- One of two links on each side that carry the front door of a benchtop lab robot. This lower link also takes the gas spring.
- Datum: cabinet pivot, with distances along the line to the door pivot, which is 400 mm away.
- The link swings 59 degrees, from 36 below level to 23 above.
- Both pivots: 8 mm shoulder screws in bought flanged plastic bushes, 10 mm outside, shank 9 mm long.
- Gas spring: on a shoulder screw with M5 thread at 95 mm. It pushes with 153 N when shut and 120 N when open, then nearly square to the link.
- Door switch: tripped by a 5 mm hardened pin at 55 mm, on the left side only.
- Open stop: a 14 mm round post, centred at 160 mm and 20 mm above the line, meets the link's upper edge.
- Allow 50 N of hand force at the door end.
- 300 a year, left and right.

A flat bar does this job, so I cut it by laser from 8 mm 6061-T6 plate and anodise it. The thickness suits the 9 mm bush shanks.

The stop post's surface lies 13 mm above the centreline, which makes the link 26 mm wide; the ends are full rounds about the pivots. The two bush seats are reamed to 10 mm so that the door doesn't rattle. The spring's hole is tapped M5, and the pin's is reamed to 4.97 mm for a press fit.

The link bends most when a hand pushes the open door up against the stop. At the post that makes 50 x 240 = 12 N m, or about 13 MPa, far below the alloy's yield.

All holes go straight through, so the same piece serves both sides. The right one simply leaves the pin's hole empty.

The model, in build123d:

```python
"""Lower arm."""

from build123d import *

UP = (0, 0, 1)
CUT = Mode.SUBTRACT
UNDER = (Align.CENTER, Align.CENTER, Align.MAX)
PIN_SEAT = 4.97
BUSH_SEAT = 10
PLATE = 8
ARM_L = 400
ARM_W = 26
STRUT_AT = 95
STRIKER_AT = 55


def seat(point, way, across=None):
    """A place whose z axis points along way."""
    return Plane(point, x_dir=across, z_dir=way).location


def flat(z, points, way=UP):
    return [seat((x, y, z), way) for x, y in points]


def drill(places, d, depth=PLATE):
    with Locations(*places):
        Cylinder(d / 2, depth, align=UNDER, mode=CUT)


def make_upper_arm():
    with BuildPart() as p:
        with BuildSketch(), Locations((ARM_L / 2, 0)):
            SlotCenterToCenter(ARM_L, ARM_W)
        extrude(amount=PLATE)
        drill(flat(PLATE, [(0, 0), (ARM_L, 0)]), BUSH_SEAT)
    return p.part


with BuildPart() as p:
    add(make_upper_arm())
    drill([Pos(STRUT_AT, 0, PLATE)], 5)
    drill([Pos(STRIKER_AT, 0, PLATE)], PIN_SEAT)

result = p.part
```
